Two of these, one on each side of a robot's hand, turn a cam's push into grip on a pipette. Measure from the pivot: x forward to the pipette, y outward, z from the part's middle. The pivot is a shoulder screw, 5 mm across with 10 mm between its faces. Behind it, a plastic wedge lies on the plane y -2 from x -41.5 to -22; it takes an M2.5 screw at x -38 and a 2.5 mm dowel at x -25. The cam pushes the wedge near x -29. In front, a jaw plate lies on the plane y 1.5, with 2.9 mm holes at x 12 and 18.5, and grips with 80 N at x 30. A 3 mm pin for the return spring stands at x -19, y 1.5. The swing is at most 7.8 degrees. One part should serve both sides. 300 a year.

The faces for wedge and jaw are fixed, so the task is to join them stiffly through the pivot. I mill the lever from aluminium 6061-T6. It is 9.8 mm high, which leaves 0.2 mm of play on the 10 mm shoulder. Top and bottom are alike, so turning it over gives the other side.

The body is 10 mm thick round the reamed 5.04 mm pivot hole, 5 mm behind the wedge and 4 mm behind the jaw. The front arm is the weak place. At its root, 4.5 mm from the pivot, 80 N x 25.5 mm = 2,040 N mm acts on 9.8 x 4² / 6 = 26 mm³, which gives 78 MPa. That is under a third of the alloy's yield.

The jaw's screws go into M2.5 threads right through the front arm. The wedge is held by one countersunk screw and located by the dowel, with the cam's track between them. The spring's pin is pressed into a reamed hole.

CAD program (build123d, mm):

```python
"""Clamp lever."""

from collections import namedtuple
from build123d import *

DOWN = (Align.CENTER, Align.CENTER, Align.MAX)
X, Y, Z = Vector(1, 0, 0), Vector(0, 1, 0), Vector(0, 0, 1)
PITCH = {2: 0.4, 2.5: 0.45, 3: 0.5, 4: 0.7, 5: 0.8, 6: 1}
CLEARANCE = {2: 2.2, 2.5: 2.9, 3: 3.4, 4: 4.5, 5: 5.5, 6: 6.6}
COUNTERBORE = {2: 4.2, 2.5: 5, 3: 6, 4: 8}
SUNK_HEAD = 2.24  # ISO 10642, times the thread
GLUE_PLAY = 0.02
Holes = namedtuple("Holes", "kind d up at depth sink", defaults=[0])
SMALL_DOWEL = (2.5, 6)
LEVER_T = 9.8
PIVOT_D = 5
LEVER_PLAN = [(-41.5, -2), (-8, -2), (-4, -4.5), (4.5, -4.5), (4.5, 1.5), (22, 1.5), (22, 5.5), (-19.5, 5.5), (-24.5, 3), (-41.5, 3)]
WEDGE_SCREW_X = -38
WEDGE_DOWEL_X = -25
LEVER_PIN, JAW_SCREWS = (-19, 1.5), (12, 18.5)
PIN_D = 3
LEVER_HOLES = {
    "pivot": Holes("reamed", PIVOT_D + 0.04, Z, [(0, 0, LEVER_T / 2)], LEVER_T),
    "pin": Holes("reamed", PIN_D, Z, [(*LEVER_PIN, LEVER_T / 2)], LEVER_T),
    "wedge": Holes("countersunk", 2.5, Y, [(WEDGE_SCREW_X, LEVER_PLAN[-1][1], 0)], LEVER_PLAN[-1][1] - LEVER_PLAN[0][1]),
    "dowel": Holes("reamed", SMALL_DOWEL[0] + GLUE_PLAY, -Y, [(WEDGE_DOWEL_X, LEVER_PLAN[0][1], 0)], LEVER_PLAN[-1][1] - LEVER_PLAN[0][1] + 0.5),
    "jaw": Holes("tapped", 2.5, Y, [(x, LEVER_PLAN[6][1], 0) for x in JAW_SCREWS], 4),
}


def seats(row, inward=0.0):
    """Where the screws, pins or magnets of a row of holes sit, z pointing out of the hole."""
    return [Plane(Vector(at) - row.up * (row.sink + inward), z_dir=row.up).location for at in row.at]


def bore(*rows):
    """Cuts rows of holes into the piece that is being built."""
    for row in rows:
        d = CLEARANCE[row.d] if row.kind in ("clear", "countersunk", "counterbored") else row.d
        with Locations(*seats(row, -row.sink)):
            Cylinder(d / 2, row.depth, align=DOWN, mode=Mode.SUBTRACT)
            if row.kind == "blind":
                Cylinder((d - PITCH[d]) / 2, row.depth + 2 * PITCH[d], align=DOWN, mode=Mode.SUBTRACT)
            if row.kind == "counterbored":
                Cylinder(COUNTERBORE[row.d] / 2, row.sink, align=DOWN, mode=Mode.SUBTRACT)
            if row.kind == "countersunk":
                Cone(0, SUNK_HEAD * row.d / 2, SUNK_HEAD * row.d / 2, align=DOWN, mode=Mode.SUBTRACT)


def outline(corners, radius=0.0):
    """A flat face through corners (x, y) or (x, y, radius of that corner)."""
    area = sum(a[0] * b[1] - a[1] * b[0] for a, b in zip(corners, [*corners[1:], corners[0]]))
    with BuildSketch() as face:
        Polygon(*[c[:2] for c in corners][:: 1 if area > 0 else -1], align=None)
        for corner in corners:
            if r := corner[2] if len(corner) > 2 else radius:
                fillet(face.vertices().sort_by_distance((*corner[:2], 0))[0], r)
    return face.sketch.face()


def prism(face, axis, span):
    """A face drawn in (y, z), (x, z) or (x, y), run along the axis from one end of the span to the other."""
    plane = Plane.YZ if axis == X else Plane.XZ if axis == Y else Plane.XY
    return Solid.extrude(Pos(axis * span[0]) * (plane * face.face()), axis * (span[1] - span[0]))


def lever_outline():
    return outline([(x, y, r) for (x, y), r in zip(LEVER_PLAN, (0, 4, 4, 3, 2.2, 0, 2, 4, 4, 0))])


with BuildPart() as lever:
    add(prism(lever_outline(), Z, (-LEVER_T / 2, LEVER_T / 2)))
    bore(*LEVER_HOLES.values())

result = lever.part
```
